- Connects the push rod of an electric actuator to the lever that raises a mower's deck.
- Datum: the lever pin's axis, across the rod; the rod lies behind it.
- Rod: 20 mm diameter, flat end 13 mm behind the pin. It has a 6 mm cross hole, parallel to the pin and 20 mm behind it.
- Lever pin: 8 mm shoulder screw. The block swings on it through about 50 degrees.
- Free width along the pin: 46.8 mm, shared with loose spacers.
- Load: 1,500 N of push. The deck's weight always presses the rod inward.
- Rain and clippings, a few dozen strokes a day.
- 1,000 a year.

The load is a push, so the rod should bear on metal and not on a cross screw. The block has a 20 mm blind hole, 15 deep, whose drilled cone stops the rod's end 13 mm behind the pin. An M6 screw through a 6.2 mm hole only keeps the rod from pulling out.

Square bar of 25 mm leaves 2.5 mm of wall beside the rod and gives flat sides for the spacers. Pressure on the pin is 1,500 / (8 × 25) = 7.5 MPa, so S235 without a bush is enough for a few dozen strokes a day.

The bar is sawn to 39 mm and drilled, with no milling. The pin's hole is 8.2 mm, so the block swings freely. Nearly 3 mm of steel remains between it and the cone's tip, and 6.9 mm in front of it. Both cross holes are drilled from the same side, which keeps them parallel. Zinc plating protects the block.

CAD program (build123d, mm):

```python
"""Rod block. Lengthens the actuator's rod to the lever pin, which is its origin."""

import math
from build123d import *

def tan(degrees):
    return math.tan(math.radians(degrees))


TIE_D = 8
PUSH_ROD_D = 20
BLOCK, BLOCK_BACK, BLOCK_NOSE, BLOCK_SCREW, BLOCK_SEAT = 25, -28, 11, -20, -13

with BuildPart() as block:
    with BuildSketch(Plane.YZ.offset(BLOCK_BACK)):
        Rectangle(BLOCK, BLOCK)
    extrude(amount=BLOCK_NOSE - BLOCK_BACK)
    with BuildSketch():
        Polygon((BLOCK_BACK, 0), (BLOCK_SEAT + PUSH_ROD_D / 2 / tan(59), 0), (BLOCK_SEAT, PUSH_ROD_D / 2), (BLOCK_BACK, PUSH_ROD_D / 2), align=None)
    revolve(axis=Axis.X, mode=Mode.SUBTRACT)
    with BuildSketch(Plane.XZ):
        Circle(TIE_D / 2 + 0.1)
        with Locations((BLOCK_SCREW, 0)):
            Circle(3.1)
    extrude(amount=BLOCK, both=True, mode=Mode.SUBTRACT)

result = block.part
```
